An oil tank's nameplate, 80 x 60 x 1 mm with 3 mm corners, is to sit on the front wall. Oil that runs down the wall should pass round it, so the plate needs a seat that stands at least 3 mm proud.

- Datum: the middle of the nameplate, on the wall's outer face.
- The wall is 4 mm steel, flat and upright. The seat is joined to it before the tank is coated.
- The nameplate is glued on after coating and needs a flat face under its whole area.
- The tank's left edge is 95 mm away and the tray above it 81 mm.
- No load but wiping by hand.
- 200 a year.

A small plate welded to the wall does this. It is S235 like the wall, so it welds without trouble and takes the same powder coat. I cut it by laser from 4 mm sheet, which stands proud enough for oil to run round it.

The pad is 88 x 66 mm. That leaves a border of 4 mm at the sides and 3 mm above and below, so the glued plate can sit slightly off centre and still be fully backed. The corners have the nameplate's own 3 mm radius. Tumbling takes the burr off before welding. It needs no holes, because the nameplate is glued.

CAD program (build123d, mm):

```python
"""Nameplate pad."""

from build123d import *

NAMEPLATE_PAD = (88, 66, 4)


def block(xs, ys, zs, r=0, along=Axis.Z, mode=Mode.ADD):
    """A box between three pairs of faces, with its edges along one axis rounded."""
    with BuildPart() as box:
        with Locations((sum(xs) / 2, sum(ys) / 2, sum(zs) / 2)):
            Box(*[abs(b - a) for a, b in (xs, ys, zs)])
        if r:
            fillet(box.edges().filter_by(along), r)
    add(box.part, mode=mode)


def across(w):
    return -w / 2, w / 2


size = NAMEPLATE_PAD
r = 3

with BuildPart() as plate:
    block(across(size[0]), across(size[1]), (0, size[2]), r)

result = plate.part
```
